Customers bolt their own servo to our linear axis. This part is the face they bolt it to.

All positions are from the motor's axis, which is also the screw's.
- Motor: 60 mm square, pilot 50 mm and 3 high, four M4 screws on a 70 mm circle at 45°.
- Coupling housing: its end lies 12 mm behind the motor's face. It has a centring bore of 41 H7, 2.8 deep, and M3 threads at (-16, ±17) and (21, ±12.5), 8 mm deep.
- A coupling hub of 32 mm diameter turns inside, up to 6 mm from the motor's face.

The motor's torque is capped at 1.4 N m. The flange is fitted to the housing before the motor arrives, so nothing may stand in the motor's way. Yearly quantity: 400.

The flange adapts one pattern of screws to another within 12 mm. It is milled from 6061-T6 plate, 60 mm square like the motor, and the pilot is bored.

The pilot's recess is bored to 50 H7 and 4 deep, so a 3 mm pilot does not bottom. On the back, a spigot of 41 mm with 0 / -0.026, 2.5 high, enters the housing. A 38 mm hole gives the turning hub 3 mm all round.

The M3 screws lie only 23 to 24 mm from the axis, so their counterbores cut into the pilot's rim. I sink them 7 mm. The heads, 3 mm high, then end level with the recess's floor, clear of the motor, and 5 mm of metal stays under them. The rim between the counterbores still centres the pilot.

The M4 holes are tapped through the full 12 mm, with a chamfered mouth.

The model, in OpenSCAD:

```openscad
// Motor flange. Its face y = 0 lies on the housing; the motor's axis is at x = 4, z = 0.

$fn = 96;
EPS = 0.01;

CLEARANCE_M3 = 3.4;
COUNTERBORE_M3 = 6;
LEAD_IN = 0.3;  // chamfer of the flange's outer edges
EDGE = 0.5;  // chamfer of the pilot's recess, the spigot and the M4 mouths
AXIS_X = 4;  // the axis of motor and screw
SPIGOT_PLAY = 0.01;
FLANGE_SIZE = 60;
FLANGE_T = 12;
FLANGE_BEVEL = 1;
FLANGE_BORE_D = 38;
PILOT_D = 50;
PILOT_DEPTH = 4;
MOTOR_PCD = 70;
FLANGE_SPIGOT_D = 41;
FLANGE_SPIGOT = 2.5;
FLANGE_SCREWS = [for (p = [[-12, 17], [25, 12.5]], k = [-1, 1]) [p[0], k * p[1]]];
FLANGE_BORE_DEPTH = 7;

// A flat-bottomed bore, down from its mouth at z = 0.
module bore(d, depth, lead_in = 0) {
    translate([0, 0, -depth])
        cylinder(d = d, h = depth + EPS);
    if (lead_in > 0)
        translate([0, 0, -lead_in])
            cylinder(r1 = d / 2, r2 = d / 2 + lead_in + EPS, h = lead_in + EPS);
}

module spigot(d, length) {
    rotate_extrude()
        polygon([
            [0, -EPS], [d / 2, -EPS], [d / 2, length - EDGE],
            [d / 2 - EDGE, length], [0, length]
        ]);
}

module flange_outline() {
    hull() {
        square([FLANGE_SIZE, FLANGE_SIZE - 2 * FLANGE_BEVEL], center = true);
        square([FLANGE_SIZE - 2 * FLANGE_BEVEL, FLANGE_SIZE], center = true);
    }
}

module plate() {
    hull() {
        linear_extrude(FLANGE_T)
            offset(delta = -LEAD_IN) flange_outline();
        translate([0, 0, LEAD_IN])
            linear_extrude(FLANGE_T - 2 * LEAD_IN)
                flange_outline();
    }
}

MOTOR_SCREWS = [for (a = [45, 135, 225, 315])
    [AXIS_X + MOTOR_PCD / 2 * cos(a), MOTOR_PCD / 2 * sin(a)]];

// Drawn with the housing face at z = 0 and the motor's side up.
module flange() {
    difference() {
        translate([AXIS_X, 0, 0]) {
            plate();
            rotate([180, 0, 0])
                spigot(FLANGE_SPIGOT_D - SPIGOT_PLAY, FLANGE_SPIGOT);
        }
        translate([AXIS_X, 0, FLANGE_T]) {
            bore(PILOT_D, PILOT_DEPTH, EDGE);
            bore(FLANGE_BORE_D, FLANGE_T + FLANGE_SPIGOT + EPS);
        }
        for (p = FLANGE_SCREWS)
            translate([p[0], p[1], FLANGE_T]) {
                bore(COUNTERBORE_M3, FLANGE_BORE_DEPTH);
                bore(CLEARANCE_M3, FLANGE_T + EPS);
            }
        for (p = MOTOR_SCREWS)
            translate([p[0], p[1], FLANGE_T])
                bore(4, FLANGE_T + EPS, EDGE);
    }
}

rotate([90, 0, 0]) flange();
```
